A barn robot has a side flap that swings out by 90° and scrapes the floor with a rubber blade. Design its upright web. Distances run along the flap from the hinge axis, heights from the floor, in mm.
- The web's inner face lies 12 outside the hinge axis.
- Two hinge arms, each 10 thick, are joined to its inner side and run along it, the upper one to 535 and the lower one to 500: top faces at 298 and 63. Round the hinge they reach out past the web, the upper one as far as 40 along.
- A fixed frame lug of radius 20 surrounds the hinge at heights 275 to 285.
- Blade, 8 thick: begins at 24; M6 screws at 55 to 505, every 90, height 100.
- Foam bumper outside: from 46 along, height 150 to the top, 30 thick at the tip, which may reach 565. Its lead outlet, 10 across, passes the web at 60, height 250.
- Load: 400 N at 290, height 140.
- Manure; 50 a year.

Flat sheet does this job: 4 mm S235, laser-cut and welded to both arms. Between the arms it spans 225 mm upright. 400 N at height 140 bends it with 20 Nm; spread over 100 mm of length, that is 76 MPa.

The web reaches from 53 to 298 mm high and ends 535 mm from the hinge, which leaves the tip's 30 mm to the foam. Its top is flush beside the upper arm and the weld goes underneath, which leaves an open seam along the top. The welds on both arms are stitched, so the seams are open between the stitches too. Wet manure would rust them from inside, so after coating the seams of both arms are sealed above and below with polyurethane sealant.

Near the hinge the full height would hit the frame lug and the arms' outer ends. There the web is notched: it keeps only 66 to 260 mm, with the upper notch ending 46 mm from the hinge axis and the lower one 24 mm.

Six 6.6 mm holes take the blade's screws. A 12 mm hole passes the bumper's outlet with 1 mm to spare all round. Powder coating follows welding.

The model, in build123d:

```python
"""Flap carrier. x runs along the flap, with the hinge axis at x = 30; y is the height from the floor, and z = 0 is the inner face.
The web stands flush beside the upper arm and is welded from below, which leaves a seam along the top."""

from build123d import *

LENGTH = 1190
TAIL = LENGTH / 2
BUMPER_T = 30
BUMPER_Y = 76
BUMPER_LEAD, BUMPER_OUTLET = (90, 250), (10, 9)
FLAP_T = 4
FLAP_YS = (10, TAIL - BUMPER_T)
FLAP_Z = 53
FLAP_TOP = 298
NOTCH_ZS = (66, 260)
BLADE_Y = 54
BLADE_SCREW_Z = 100
BLADE_SCREW_YS = range(85, 536, 90)
CLEAR = {3: 3.4, 4: 4.5, 5: 5.5, 6: 6.6, 8: 9, 10: 11, 12: 13.5}


def rounded(points, radius=5):
    """A plate's outline with all its corners rounded."""
    with BuildSketch() as sketch:
        with BuildLine():
            FilletPolyline(*points, radius=radius, close=True)
        make_face()
    return sketch.sketch


def holes(d, places):
    """Through holes in the part that is being built."""
    with Locations(*places):
        Hole(d / 2)


BLADE_SCREWS = [(y, BLADE_SCREW_Z) for y in BLADE_SCREW_YS]

(front, end), (low, high) = FLAP_YS, NOTCH_ZS
outline = rounded([(front, low), (BLADE_Y, low), (BLADE_Y, FLAP_Z), (end, FLAP_Z), (end, FLAP_TOP), (BUMPER_Y, FLAP_TOP), (BUMPER_Y, high), (front, high)], 3)
with BuildPart() as carrier:
    extrude(outline, FLAP_T, dir=(0, 0, 1))
    holes(CLEAR[6], BLADE_SCREWS)
    holes(BUMPER_OUTLET[0] + 2, [BUMPER_LEAD])

result = carrier.part
```
